Each leg of a motion base stands on a 15 mm deck plate between two rails. This part supports the deck under one leg.

1. It fills the 208 mm between the rails' facing sides and is welded to both. Floor to deck is 45 mm.
2. The leg's foot above is centred on it across its width. The foot's raised middle, 64 mm wide, carries the load.
3. Four M12 screws come through the deck flush with its underside, 57 mm to each side of the centre line. They must stay clear.
4. A cable well begins 72 mm from the centre line on one side.
5. In an overrun the leg presses down with 46 kN. Its hinge stands above this part's inner end, but its foot begins 65 mm further out, so the load enters there. The floor may be uneven, so don't count on its support.
6. Yearly need: 120.

If the floor gives no support, this is a short beam. The inner rail carries nearly all the load, so the bending at the foot's inner edge is 46 kN × 65 mm = 3.0 kNm. A solid bar 80 mm wide and 45 mm high has a section modulus of 80 × 45² / 6 = 27,000 mm³, so the stress is about 111 MPa. That is comfortable for S235.

The bar is 80 mm wide to back the whole 64 mm of the foot's raised middle. Its edges still stand 57 − 6 − 40 = 11 mm clear of the M12 screws, and 32 mm from the cable well.

Flat bar of this section needs only two square saw cuts. A tube would save a little weight, but its walls would need checking against the local load under the foot.

CAD program (CadQuery, mm):

```python
"""Bearer."""

import math
import cadquery as cq

COS30 = math.cos(math.pi / 6)
SIN30 = 0.5
BASE_LONG, BASE_SHORT = 1980, 570
RAIL_W = 75
RAIL_H = 45
SIDE_L = 370
BASE_R = (2 * BASE_LONG + BASE_SHORT) / (4 * COS30)
INNER_R = BASE_R - SIDE_L * COS30 - RAIL_W * SIN30
BEARER_W, BEARER_L = 80, BASE_R - INNER_R - 2 * RAIL_W  # a bar under each housing takes the leg's load to both rails

result = cq.Workplane("XY").box(BEARER_L, BEARER_W, RAIL_H)
```
